- Job: closes the front of a control cabinet and carries the stop button and motor switch.
- Datum: middle of the door's face; x right, y up, in mm.
- Cabinet: outline 740 x 500, with its rim 34 behind the face. A 10 wide seal, 5 in from the outline, is glued to the door and squeezed to 4; it pushes back with 40 N a metre.
- Hinges on the left side: M4 screws at y = ±134 and ±166, 20 behind the face.
- Quarter-turn latches: M19 bodies with two flats, at (335, ±122).
- Controls: 30 mm bodies, keyed at the top, at (-271, 154) and (-186, 154).
- Earth stud: M4 at (-320, -200).
- Separate strips, 20.5 wide, complete the back rim at left and right.
- Room: a stand rail is 268 above the datum.
- Dusty workshop; 50 a year.

The door must press evenly on a seal that pushes back with about 95 N. A flat 1.5 mm sheet would bow, so DC01 of that thickness is laser-cut and folded into a tray 30 deep, 740 x 500.

Top and bottom also get a lip, 22 wide over the fold. The seal ends 15 in from the outline, so it lies fully on the lip. The lips are folded first and then the four sides. Left and right get no folded lip, since the separate strips close the rim there. The folds stop 3 mm short at the corners, so that the sides don't run into each other. That leaves a slot about 2 mm wide up each corner, and a gap of 1.5 mm between each end of the lips and the side, where dust would get in past the seal. The four corners are therefore TIG-welded shut with filler rod, on across the ends of the lips, and ground flush, together with the seams of the separate strips, before the seal is glued on. The slots are wider than the sheet is thick, so a copper bar is held behind them during welding.

All openings are laser-cut. The latch holes are 19.3 across with flats 16.3 apart, and the 30.5 mm control holes have a keyway at the top. These shapes stop the fittings from turning. The left side has four 4.5 mm hinge holes.

The model, in OpenSCAD:

```openscad
// Door. A tray with its face on z = 0 and lips along top and bottom; y runs downward.

$fn = 96;

CLEAR_M4 = 4.5;
CABINET_W = 740;
CABINET_H = 500;
DOOR_D = 30;
DOOR_GAP = 4;
LIP = 22;
SHEET = 1.5;
DOOR_NOTCH = 2 * SHEET;  // the corners are welded shut after folding, and ground flush
STOP_AT = [-271, 154];
SELECTOR_AT = [-186, 154];
CONTROL_HOLE = 30.5;  // IEC 60947-5-1 size D30
KEYWAY_W = 4.8;
KEYWAY_TOP = 17.75;
LATCH_ATS = [[335, 122], [335, -122]];
LATCH_HOLE = 19.3;
LATCH_FLATS = 16.3;
HINGE_VS = [-150, 150];
HINGE_BOLTS = 32;
HINGE_REACH = 12;
DOOR_EARTH_AT = [-320, -200];
SIDES = [-1, 1];
eps = 0.01;

HINGE_HOLES = [for (v = HINGE_VS, side = SIDES) v + side * HINGE_BOLTS / 2];

// The section of a sheet that is bent round all four sides, at an inside radius of one thickness.
module bent_section(width, height) {
    module core()
        translate([-width / 2 + 2 * SHEET, 2 * SHEET])
            square([width - 4 * SHEET, height - 4 * SHEET]);

    difference() {
        offset(r = 2 * SHEET) core();
        offset(r = SHEET) core();
    }
}

// Sheet on z = 0 with two sides folded up.
module channel(width, height, length) {
    rotate([90, 0, 0])
        linear_extrude(length, center = true)
            intersection() {
                bent_section(width, height + 4 * SHEET);
                translate([-width / 2 - 1, -1]) square([width + 2, height + 1]);
            }
}

// Sheet on z = 0 with top and bottom folded up and then inward as lips.
module lipped_tray() {
    rotate([90, 0, 90])
        linear_extrude(CABINET_W - 2 * DOOR_NOTCH, center = true)
            difference() {
                bent_section(CABINET_H, DOOR_D);
                translate([LIP - CABINET_H / 2, DOOR_D / 2])
                    square([CABINET_H - 2 * LIP, DOOR_D]);
            }
}

module latch_hole() {
    intersection() {
        circle(d = LATCH_HOLE);
        square([LATCH_HOLE + 2, LATCH_FLATS], center = true);
    }
}

module control_hole() {
    circle(d = CONTROL_HOLE);
    translate([-KEYWAY_W / 2, -KEYWAY_TOP]) square([KEYWAY_W, KEYWAY_TOP]);
}

module face_holes() {
    for (p = LATCH_ATS) translate([p.x, -p.y]) latch_hole();
    for (p = [STOP_AT, SELECTOR_AT]) translate([p.x, -p.y]) control_hole();
    translate([DOOR_EARTH_AT.x, -DOOR_EARTH_AT.y]) circle(d = CLEAR_M4);
}

module door() {
    difference() {
        union() {
            lipped_tray();
            channel(CABINET_W, DOOR_D, CABINET_H - 2 * DOOR_NOTCH);
        }
        translate([0, 0, -eps]) linear_extrude(SHEET + 2 * eps) face_holes();
        for (up = HINGE_HOLES)
            translate([-CABINET_W / 2 - eps, up, DOOR_D + DOOR_GAP / 2 - HINGE_REACH])
                rotate([0, 90, 0]) cylinder(d = CLEAR_M4, h = SHEET + 2 * eps);
    }
}

door();
```
